Each half phase of a motor winding consists of two coils in series, and this piece connects them. Two wire ends of 1.6 mm stand parallel, 19.1 mm apart, both 59.6 mm from the motor's axis. They carry 20.5 A lasting and 53.5 A at peak. The piece lies flat on a plastic ring that ends at radius 63 mm; another conductor on the same level reaches out to radius 56 mm, and to 61.6 mm with fingers 4 mm wide, the nearest of which has its middle 12 mm from one of these wires; it must not be touched. A robot solders both wires from above, then resin covers the joint. The winding runs at about 140 °C. With six in every motor, 18,000 are used a year.

At 18,000 a year a small die pays, so the link is pierced and blanked from 1 mm copper strip, then tumbled to take off the burr.

It is a straight bar 4 mm wide with round ends. Its middle lies 58.8 mm from the axis, so its inner edge keeps 0.8 mm from the other conductor, and its ends stay on the ring. A curved link would widen this gap to 1.6 mm, but with resin in it 0.8 mm is enough.

The section of 4 mm² carries 20.5 / 4 = 5.1 A/mm², half of what the coil's own wire bears. Two 2.0 mm holes give each wire 0.2 mm of play all round for placing and for solder, and leave 1.0 mm of copper at each side. The piece is symmetrical and can be laid either way.

CAD program (CadQuery, mm):

```python
"""Coil link. The origin is the middle of one flat face, 58.8 mm from the motor's axis; X runs from wire to wire."""

from math import atan2, cos, degrees, hypot, radians, sin
import cadquery as cq

TEETH = 12
WIRE_D = 1.6
TAIL_X = 6
TAIL_R = 59.3
BAR_W = 4
BAR_T = 1
BAR_HOLE_D = WIRE_D + 0.4


def polar(r, angle):
    return r * cos(radians(angle)), r * sin(radians(angle))


TOOTH_PITCH = 360 / TEETH
TAIL_ANGLE, TAIL_CIRCLE_R = degrees(atan2(TAIL_X, TAIL_R)), hypot(TAIL_X, TAIL_R)
LINK_PITCH = 2 * polar(TAIL_CIRCLE_R, TOOTH_PITCH / 2 - TAIL_ANGLE)[1]

link = (
    cq.Workplane("XY")
    .slot2D(LINK_PITCH + BAR_W, BAR_W)
    .pushPoints([(-LINK_PITCH / 2, 0), (LINK_PITCH / 2, 0)])
    .circle(BAR_HOLE_D / 2)
    .extrude(BAR_T)
)

result = link
```
